A corkscrew's handle pulls the cork by levering against the bottle's lip through this arm, which also lifts crown caps. Datum: its rivet, x toward the free end, y toward the side that faces out when folded.
- Straddles a handle 9.7 mm thick, with a 9 mm pad round the rivet on each side, 10.1 over both
- Rivet: 3.6 mm, stepped to 2.6 at the lower side
- Lip: 18.5 mm bore, 27 to 30 outside; seat 45 to 52 mm from the rivet, and it must not slip into the bore
- Caps: about 28.7 mm across as crimped on a 26 mm crown finish, 6.0 to 6.5 high; 2.2 Nm
- Open, it stops against a face at x = 4.6, y = 5.6 to 8.4
- Lip force: 260 N in use, 520 N at proof
- Folds 148 degrees and stays wherever it is put
- Must not chip glass; dishwasher
- Yearly need: 200,000

One strip folded to a U gives two walls to straddle the handle and a web to stiffen them. It is 1 mm thick, 10.1 mm wide inside, with 1.5 mm inside radii, and comes from a progressive die.

The cap hooks cut deep into the walls and leave a throat 3.5 mm high, web included. The lip force passes about 6.6 mm from its centroid: some 310 MPa in use and 620 at proof. Soft 304 would yield, so I use 420, hardened after folding and polished.

Square steps in both walls, 47.5 mm from the rivet, seat on the lip. The tip runs on to 57 mm and lies outside the glass. The web starts at x = 4.6, where its end meets the stop.

Before fitting, the ears are toed in by 3 degrees; the shape here is as fitted, sprung flat on the pads. Their friction holds the lever, while the square walls clear the handle by 0.2 mm. The rivet holes are 3.8 mm above and 2.7 below.

The model, in CadQuery:

```python
"""Lever."""

import cadquery as cq

THICKNESS = 9.7
PAD_H = 0.2
LEVER_T = 1
LEVER_R = 1.5
WEB_Y, WEB_FROM, LEVER_L, EAR_R = 7.2, 4.6, 57.2, 5
BEND_Y = WEB_Y - LEVER_R
WALL = [(WEB_FROM, BEND_Y), (4.1, EAR_R, 0.6), (-EAR_R, EAR_R, 4.9), (-EAR_R, -5.4, 4.9),  # ear
        (8, -4.2, 22), (19.7, -6.6, 4.7), (21.5, -1.8, 0.6), (15.8, -1.8, 3), (15.8, 5.5, 3),  # cap hook
        (30, 2.1, 40), (46.3, -3.6, 4), (48.2, -3.4, 0.6), (47.2, 2.7, 0.6), (LEVER_L, BEND_Y + 0.5)]  # lip step and tip
LEVER_HOLE = 3.8
TAIL_HOLE = 2.7
LEVER_INSIDE = THICKNESS + 2 * PAD_H
LEVER_W = LEVER_INSIDE + 2 * LEVER_T


def profile(corners):
    """A flat sketch from corners (x, y) or (x, y, radius)."""
    points = [c[:2] for c in corners]
    sketch = cq.Sketch().polygon([*points, points[0]])
    for x, y, *radius in corners:
        if radius:
            sketch = sketch.vertices(cq.selectors.NearestToPointSelector((x, y, 0))).fillet(radius[0]).reset()
    return sketch


def bar(top, width, radius):
    """A long bar along X with its two upper (+Y) edges rounded."""
    return (
        cq.Workplane("XY")
        .box(2 * LEVER_L, 30, width)
        .edges("|X and >Y")
        .fillet(radius)
        .translate((0, top - 15, 0))
    )


back = WEB_Y + LEVER_T
channel = bar(back, LEVER_W, LEVER_R + LEVER_T).cut(bar(WEB_Y, LEVER_INSIDE, LEVER_R))
outline = (
    cq.Workplane("XY")
    .placeSketch(profile([*WALL, (LEVER_L, back), (WEB_FROM, back)]))
    .extrude(LEVER_W, both=True)
)
lever = (
    channel.intersect(outline)
    .cut(cq.Workplane("XY").circle(TAIL_HOLE / 2).extrude(LEVER_W, both=True))
    .cut(cq.Workplane("XY").circle(LEVER_HOLE / 2).extrude(LEVER_W))
)

result = lever
```
